The job: carry one wheel of a servo's gear train, drive the next, and give a faster gear an axle.

Heights are from the top of that faster gear, on which this part rests. From 0 to 0.7 mm sits the wheel that drives it with 0.093 N m at peak; its bore has eight involute slots, lands at 2.725 mm diameter, 2.21 mm across between the slots. From 0.9 to 2.7 mm it drives a 28-tooth wheel, module 0.3, 25°, profile shift -0.6, centres 5.4 mm, with 71 N at the teeth. The upper bearing, 1.5 mm bore, runs from 3.0 to 5.2 mm.

Below, the free gear has a 1.22 mm bore down to -1.4 mm, then a 1.2 mm bearing bore ends at -2.25 mm. The motor's face is at -2.3 mm. The lower bearing carries 32 N at peak. Allow 0.1 mm of end float. Quantity: 3,000 a year.

Teeth and axle are one piece. A separate pin through an eight-tooth pinion with a 2.01 mm root would leave little metal to carry 71 N.

The teeth run 2.9 mm, which leaves the 0.1 mm of float under the upper bearing. Over the first 0.7 mm they are cut back to 2.74 mm diameter, so the driving wheel presses on with 0.015 mm of interference against a step.

The journals are 1.494 mm above and 1.194 mm below, each 0.006 mm under its bearing. The lower one is the weak section: 32 N x 1.7 mm / 0.167 mm³ is about 330 MPa at most, before any notch effect, and hardened steel takes that for moments. It ends at -2.2 mm, 0.1 mm off the motor. Both ends have 0.2 mm chamfers for assembly.

16MnCr5 is turned, hobbed and case hardened; then journals and stubs are ground.

The model, in CadQuery:

```python
"""Long pinion."""

import math
import cadquery as cq


class Gear:
    def __init__(self, teeth, shift, face, backlash):
        self.teeth = teeth
        self.shift = shift
        self.face = face
        self.backlash = backlash


MODULE = 0.3
PRESSURE_ANGLE = 25
SHIFT = 0.6
FREE, CLOSE, MATCHED = 0.015, 0.008, 0.006  # off a gear's teeth; with the journals' play, under 0.6 degrees at the horn
TOPPING = 0.12  # off the pinions' diameter, so that their teeth keep a land
WHEEL_GAP = 0.2
END_FLOAT = 0.1
FIRST_WHEEL_Z = -0.3
FIRST_WHEEL = Gear(21, -SHIFT, 0.5, FREE)
SECOND_WHEEL = Gear(28, -SHIFT, 0.5, FREE)
MIDDLE_WHEEL = Gear(27, -SHIFT, 0.7, FREE)
LAST_WHEEL = Gear(28, -SHIFT, 1.8, CLOSE)
OUTPUT_WHEEL = Gear(28, -SHIFT, 3.3, MATCHED)
WHEELS = [FIRST_WHEEL, SECOND_WHEEL, MIDDLE_WHEEL, LAST_WHEEL, OUTPUT_WHEEL]
WHEEL_Z = [FIRST_WHEEL_Z + sum(w.face + WHEEL_GAP for w in WHEELS[:k]) for k in range(len(WHEELS))]
SHORT_PINION = Gear(8, SHIFT, WHEEL_Z[2] - WHEEL_Z[0], FREE)
LONG_PINION = Gear(8, SHIFT, WHEEL_Z[4] - WHEEL_Z[2], CLOSE)
STUB_CUT = 0.25  # off a pinion's teeth where its wheel is pressed on
STUB_CHAMFER = 0.1


class Bush:
    def __init__(self, bore, d, length):
        self.bore = bore
        self.d = d
        self.length = length


SHAFT_BUSH = Bush(1.5, 2.2, 2.2)
DECK_BUSH = Bush(1.2, 2, 0.85)
JOURNAL_PLAY = 0.006
JOURNAL_CHAMFER = 0.2
TOP_JOURNAL_L = SHAFT_BUSH.length - END_FLOAT


def polar(r, angle):
    return (r * math.cos(math.radians(angle)), r * math.sin(math.radians(angle)))


def tip_d(gear):
    return MODULE * (gear.teeth + 2 + 2 * gear.shift) - (TOPPING if gear.shift > 0 else 0)


def root_d(gear):
    return MODULE * (gear.teeth - 2.5 + 2 * gear.shift)


def stub_d(pinion):
    return tip_d(pinion) - 2 * STUB_CUT


def half_tooth(gear, r):
    """Half the angle that an involute tooth spans at radius r."""
    alpha = math.radians(PRESSURE_ANGLE)
    pitch_d = MODULE * gear.teeth
    thickness = MODULE * (math.pi / 2 + 2 * gear.shift * math.tan(alpha)) - gear.backlash
    roll = math.acos(min(pitch_d / 2 * math.cos(alpha) / r, 1))
    return math.degrees(thickness / pitch_d + math.tan(alpha) - alpha - math.tan(roll) + roll)


def gear_outline(gear):
    """Involute spur teeth, with one tooth on +X."""
    root, tip, pitch = root_d(gear) / 2, tip_d(gear) / 2, 360 / gear.teeth
    base = MODULE * gear.teeth / 2 * math.cos(math.radians(PRESSURE_ANGLE))
    radii = [base + (tip - base) * share for share in (0, 0.1, 0.3, 0.6, 1)]
    foot, crest = half_tooth(gear, base), half_tooth(gear, tip)
    outline = cq.Workplane("XY").moveTo(*polar(root, -foot))
    for k in range(gear.teeth):
        middle = k * pitch
        rising = [polar(r, middle - half_tooth(gear, r)) for r in radii]
        falling = [polar(r, middle + half_tooth(gear, r)) for r in reversed(radii)]
        outline = (
            outline.lineTo(*rising[0])
            .spline(rising[1:], includeCurrent=True)
            .threePointArc(polar(tip, middle), polar(tip, middle + crest))
            .spline(falling[1:], includeCurrent=True)
            .lineTo(*polar(root, middle + foot))
            .threePointArc(polar(root, middle + pitch / 2), polar(root, middle + pitch - foot))
        )
    return outline.close()


def stubbed_teeth(wheel, gear):
    """A pinion's teeth, shortened where the wheel sits."""
    stub, tip = stub_d(gear) / 2, tip_d(gear)
    cutter = (
        cq.Workplane("XZ")
        .polyline([(stub - STUB_CHAMFER, 0), (tip, 0), (tip, wheel.face), (stub, wheel.face), (stub, STUB_CHAMFER)])
        .close()
        .revolve(360, (0, 0, 0), (0, 1, 0))
    )
    return gear_outline(gear).extrude(gear.face).cut(cutter)


def foot_journal_l(idler, bush):
    """Through the idler and its bush."""
    return idler.face + bush.length - END_FLOAT / 2


wheel = MIDDLE_WHEEL
gear = LONG_PINION
idler = SHORT_PINION
bush = DECK_BUSH

top_journal = (
    cq.Workplane("XY", origin=(0, 0, gear.face))
    .circle((SHAFT_BUSH.bore - JOURNAL_PLAY) / 2)
    .extrude(TOP_JOURNAL_L)
)

result = (
    cq.Workplane("XY")
    .circle((bush.bore - JOURNAL_PLAY) / 2)
    .extrude(-foot_journal_l(idler, bush))
    .union(stubbed_teeth(wheel, gear))
    .union(top_journal)
    .faces("<Z or >Z")
    .edges()
    .chamfer(JOURNAL_CHAMFER)
)
```
